When a robot's suspension arm drops, it lands on a rubber bush between two frame plates. The bush is 14 mm across, on a steel tube 9 mm across and 33 long. It has to be slid in sideways after the frame is closed, so both plates have 14.4 mm holes for it. The plates are 4 mm thick, 32 mm apart inside.

Once the bush is in, something must fill each hole, carry the tube's end and be clamped against it by one M6 screw with a nut. That's your part, one at each end. The spring holds the arm against the bush with 13.8 N m at a lever of 32 mm: 430 N, shared by two ends. We build 120 a year, for mud and water.

The hole is far larger than the screw, so a plain washer would leave the bush hanging on the screw with room to shift. I turn a stepped washer from stainless 303 instead.

Its spigot is 14 mm across and 4 long. It fills the hole with 0.4 mm of play and butts on the tube. Half of 430 N over 14 x 3 mm of contact in the plate is about 5 MPa, so the coated hole should last. The bore is 6.4 for the screw.

An 18 mm flange, 1.6 thick, keeps the washer from slipping through. The tube is 33 long and the plates span 40 outside, so with two 4 mm spigots each flange stands 0.5 mm clear of its plate. The screw therefore clamps washers and tube into one stiff pin and does not pull the plates together.

CAD program (OpenSCAD, mm):

```openscad
// Rebound washer.

$fn = 96;

REBOUND_D = 14;
REBOUND_WASHER = [6.4, 18, 1.6];  // bore, outside and thickness of the flange
REBOUND_SPIGOT_L = 4;  // the spigot lies in a frame plate

// Radius and z from the spigot's end to the flange's face.
function rebound_washer_outside() =
    let (
        spigot = REBOUND_D / 2,
        flange = REBOUND_WASHER[1] / 2,
        thick = REBOUND_WASHER[2],
        end = -REBOUND_SPIGOT_L
    )
    [
        [spigot - 0.5, end],
        [spigot, end + 0.5],
        [spigot, 0],
        [flange, 0],
        [flange, thick - 0.3],
        [flange - 0.3, thick]
    ];

// Stepped: it carries the rebound bush's steel sleeve in a frame plate.
module rebound_washer() {
    bore = REBOUND_WASHER[0];
    thick = REBOUND_WASHER[2];
    rotate_extrude()
        polygon(concat(
            rebound_washer_outside(),
            [[bore / 2, thick], [bore / 2, -REBOUND_SPIGOT_L]]
        ));
}

rebound_washer();
```
